One pipe feeds the four taps of a gas grill from the hose. Datum: the pipe's axis at the middle of the row of taps.

- Taps: 73.5 and 220.5 to each side, clamped from above. Their saddles fit round tube of 16 outside diameter, with a rubber seal of 4.4 bore round each gas passage.
- Far left: closed by a plug with a 12.8 spigot, brazed in.
- Inlet: a nipple with the same spigot, brazed in pointing down, 325 to the right, 96 behind and 121 below.
- In the way: a cross beam whose top is 43 below and whose rear edge is 42 behind, and a sheet 101 below with a 24 hole in line with the inlet. A heat shield stands 28 behind and reaches down to 38 below; beyond 275 to the right it ends 16 above, which leaves the way back.
- Gas at 30 mbar for 8.8 kW; four jets of 0.75 bore.
- Damp, warm, and it must stay gas tight. 2,500 a year.

The saddles fix the outside at 16 mm, and the spigots ask for a bore of 13, so this is stock 16 × 1.5 tube. I choose stainless 304: it needs no coating, which would spoil the seats of the seals.

The tube runs straight under the taps from 270 on the left to the right-hand end, turns back past the beam, then drops through the sheet. Two bends of 32 mm radius, twice the diameter, do this without a joint. Where it drops, its front is 45 mm clear of the beam. On its way back it passes 8 mm under the heat shield.

Under each tap a 4 mm hole goes through the top wall only, inside the seal's 4.4 mm bore. Its 12.6 mm² is 28 times the jet's 0.44, so the jet meters the gas and not the hole.

The tube is bent and pierced, then the two fittings are brazed in and the whole is tested for leaks.

The part in FreeCAD (millimetres):

```python
"""Manifold."""

import math

import FreeCAD as App
import Part
from FreeCAD import Vector

CASTOR_H, PLATE_T, BASE_H, SIDE_H, FRAME_H = 135, 4, 40, 588, 172
BASE_Z = CASTOR_H + PLATE_T
FLOOR_Z = BASE_Z + BASE_H
SEAM_Z = FLOOR_Z + SIDE_H
TOP_Z = SEAM_Z + FRAME_H
BAFFLE_Z = SEAM_Z - 58
KNOB_PITCH, KNOB_Z = 147, TOP_Z - 107
KNOB_XS = [(i - 1.5) * KNOB_PITCH for i in range(4)]
PIPE_DROP = 22
PIPE_D, PIPE_WALL, PIPE_R, PIPE_END, PIPE_PORT = 16, 1.5, 32, -270, 4
INLET_X, INLET_BACK, INLET_Z = 325, 96, BAFFLE_Z - 20  # the hose joins under the baffle, the sheet that the pipe drops through
PIPE_Z = KNOB_Z - PIPE_DROP


def manifold_path():
    """Along the taps, back past the front beam, and down through the baffle."""
    start = Vector(PIPE_END, 0, 0)
    bend = Vector(INLET_X - PIPE_R, 0, 0)
    back = Vector(INLET_X, PIPE_R, 0)
    drop = Vector(INLET_X, INLET_BACK - PIPE_R, 0)
    down = Vector(INLET_X, INLET_BACK, -PIPE_R)
    end = Vector(INLET_X, INLET_BACK, INLET_Z - PIPE_Z)
    m = PIPE_R * math.sqrt(0.5)
    bend_mid = bend + Vector(m, PIPE_R - m, 0)
    drop_mid = drop + Vector(0, m, m - PIPE_R)
    return Part.Wire([
        Part.LineSegment(start, bend).toShape(),
        Part.Arc(bend, bend_mid, back).toShape(),
        Part.LineSegment(back, drop).toShape(),
        Part.Arc(drop, drop_mid, down).toShape(),
        Part.LineSegment(down, end).toShape(),
    ])


def sweep_circle(path, radius):
    """A solid round bar along the path."""
    profile = Part.Wire([Part.makeCircle(radius, Vector(PIPE_END, 0, 0), Vector(1, 0, 0))])
    return path.makePipeShell([profile], True, False)


path = manifold_path()
ports = [Part.makeCylinder(PIPE_PORT / 2, PIPE_D, Vector(x, 0, 0)) for x in KNOB_XS]
manifold = sweep_circle(path, PIPE_D / 2).cut(sweep_circle(path, PIPE_D / 2 - PIPE_WALL))
for port in ports:
    manifold = manifold.cut(port)

result = manifold
Part.show(result)
```
